We need a piece that fixes a rack post upright on its base beam. Heights are from the beam's 2 mm deck, depths from the inside face of the post's web.

The post drops over it from above. Inside, the post is 96 mm wide with 2 mm corner radii, and a groove 32 mm wide stands 20 mm into it along the middle. Its web has slots for M6 screws, put in from outside, 32 mm either side of centre at heights of 27.6, 72 and 116.5 mm. The groove's floor has 9.6 mm square holes along its middle, three of them at these heights. The post is open opposite its web, but nobody should have to hold a nut in there while the screw is turned from outside.

Below, the piece passes through the deck to a 6 mm plate whose top is 19 mm down. The plate has a window 40.6 mm wide, from 5.3 to 24.3 mm deep. That joint is permanent and made from underneath.

The post itself stands on the deck, so above the deck this part takes only its sideways moment, 96 N m. Yearly need: 12,000.

The groove fills the middle of the post, so the spigot is a hat section that straddles it with 0.7 mm of play. Its feet lie flat on the web and are 90 mm wide overall, clear of the corner radii. It stands 150 mm high, enough to use the lowest and highest slots, 88.9 mm apart. The screw pull is then 96 / 0.0889 = 1,080 N per pair, or 540 N a screw.

So that no nut has to be held, the four threads are in the spigot. It is 3 mm S235, and drawn collars add 1.8 mm, giving 4.8 mm of M6 thread. The five other places, in the feet and crown, have plain slots.

Below the deck it narrows to 60 mm and stands on the plate. The crown and part of the walls run on 3 mm as a tongue into the window, for welding. A progressive die makes the whole piece, collars included.

The model, in FreeCAD:

```python
"""Spigot. Rises from the foot plate through the deck into a post, its feet against the web and its crown over the groove."""

import FreeCAD as App
import Part
from FreeCAD import Vector

HEIGHT = 2083
T = 2
HEAVY_T, THICK_T = 3, 6  # this part's sheet; the plate below the deck
M6 = 6
U = 44.45
CASTOR_H = 70
NOSE_H = 44
RUNNER_TOP = CASTOR_H + THICK_T + NOSE_H
BEAM_H = 25
SPIGOT_H, SPIGOT_W, SPIGOT_PLAY = 150, 90, 0.7
TANG_W = 60
TANG_L = BEAM_H - THICK_T
TONGUE_D, TONGUE_L = 16, 3  # its crown and walls go on into a window of the plate, and are welded there from below
COLLAR_H = 1.8  # of the spigot's drawn and tapped collars
DECK = RUNNER_TOP + BEAM_H
CAP_RISE = 15
POST_L = HEIGHT - DECK - CAP_RISE - 1
POST_U = 43
GROOVE_W = 32
GROOVE_D = 22
SLOT_L, SLOT_W, SLOTS_APART = 10, 7, 64
UNITS = [(i - (POST_U - 1) / 2) * U for i in range(POST_U)]  # the middle of each unit, from the post's middle
FOOT_LEVELS = [POST_L / 2 + z for z in UNITS[:3]]  # above the deck; the first and last are screwed
HAT_WALL, HAT_CROWN = GROOVE_W / 2 + SPIGOT_PLAY + HEAVY_T / 2, GROOVE_D - T + SPIGOT_PLAY + HEAVY_T / 2
HALF_OUTLINE = [
    (HAT_WALL - HEAVY_T / 2, HAT_CROWN - HEAVY_T / 2),
    (HAT_WALL - HEAVY_T / 2, 0),
    (SPIGOT_W / 2, 0),
    (SPIGOT_W / 2, HEAVY_T),
    (HAT_WALL + HEAVY_T / 2, HEAVY_T),
    (HAT_WALL + HEAVY_T / 2, HAT_CROWN + HEAVY_T / 2),
]
TONGUE_EDGE = HAT_CROWN + HEAVY_T / 2 - TONGUE_D
SPIGOT_TAPS = [(side * SLOTS_APART / 2, z) for z in FOOT_LEVELS[::2] for side in (-1, 1)]
SPIGOT_SLOTS = [(0, z) for z in FOOT_LEVELS] + [(side * SLOTS_APART / 2, FOOT_LEVELS[1]) for side in (-1, 1)]


def bend_edges(shape, corners):
    """The upright edges at these corners of the half outline, on both sides."""
    return [
        e
        for e in shape.Edges
        if any(
            abs(abs(e.CenterOfMass.x) - x) < 0.01 and abs(e.CenterOfMass.y - y) < 0.01
            for x, y in corners
        )
    ]


def slot(x, z):
    """A lying slot's cutter, along Y."""
    r = SLOT_W / 2
    half = SLOT_L / 2 - r
    top_left, top_right = Vector(x - half, 0, z + r), Vector(x + half, 0, z + r)
    low_left, low_right = Vector(x - half, 0, z - r), Vector(x + half, 0, z - r)
    outline = Part.Wire([
        Part.LineSegment(top_left, top_right).toShape(),
        Part.Arc(top_right, Vector(x + half + r, 0, z), low_right).toShape(),
        Part.LineSegment(low_right, low_left).toShape(),
        Part.Arc(low_left, Vector(x - half - r, 0, z), top_left).toShape(),
    ])
    return Part.Face(outline).extrude(Vector(0, 2 * GROOVE_D, 0))


# the folded sheet, over its full length
outline = HALF_OUTLINE + [(-x, y) for x, y in reversed(HALF_OUTLINE)]
points = [Vector(x, y, -TANG_L - TONGUE_L) for x, y in outline]
spigot = Part.Face(Part.makePolygon(points + points[:1])).extrude(
    Vector(0, 0, SPIGOT_H + TANG_L + TONGUE_L)
)

# outsides of the bends, then their insides
spigot = spigot.makeFillet(2 * HEAVY_T, bend_edges(spigot, (HALF_OUTLINE[1], HALF_OUTLINE[5])))
spigot = spigot.makeFillet(HEAVY_T, bend_edges(spigot, (HALF_OUTLINE[0], HALF_OUTLINE[4])))

# tang: narrower feet below the deck
for x in (-SPIGOT_W / 2, TANG_W / 2):
    spigot = spigot.cut(
        Part.makeBox(
            (SPIGOT_W - TANG_W) / 2,
            2 * GROOVE_D,
            TANG_L + TONGUE_L,
            Vector(x, -GROOVE_D, -TANG_L - TONGUE_L),
        )
    )

# tongue: only the crown and walls
spigot = spigot.cut(
    Part.makeBox(
        SPIGOT_W,
        2 * TONGUE_EDGE,
        TONGUE_L,
        Vector(-SPIGOT_W / 2, -TONGUE_EDGE, -TANG_L - TONGUE_L),
    )
)

# collars
for x, z in SPIGOT_TAPS:
    spigot = spigot.fuse(
        Part.makeCylinder((M6 + HEAVY_T) / 2, COLLAR_H, Vector(x, HEAVY_T, z), Vector(0, 1, 0))
    )

# taps and slots
for x, z in SPIGOT_TAPS:
    spigot = spigot.cut(Part.makeCylinder(M6 / 2, 2 * GROOVE_D, Vector(x, 0, z), Vector(0, 1, 0)))
for x, z in SPIGOT_SLOTS:
    spigot = spigot.cut(slot(x, z))

result = spigot.removeSplitter()
Part.show(result)
```
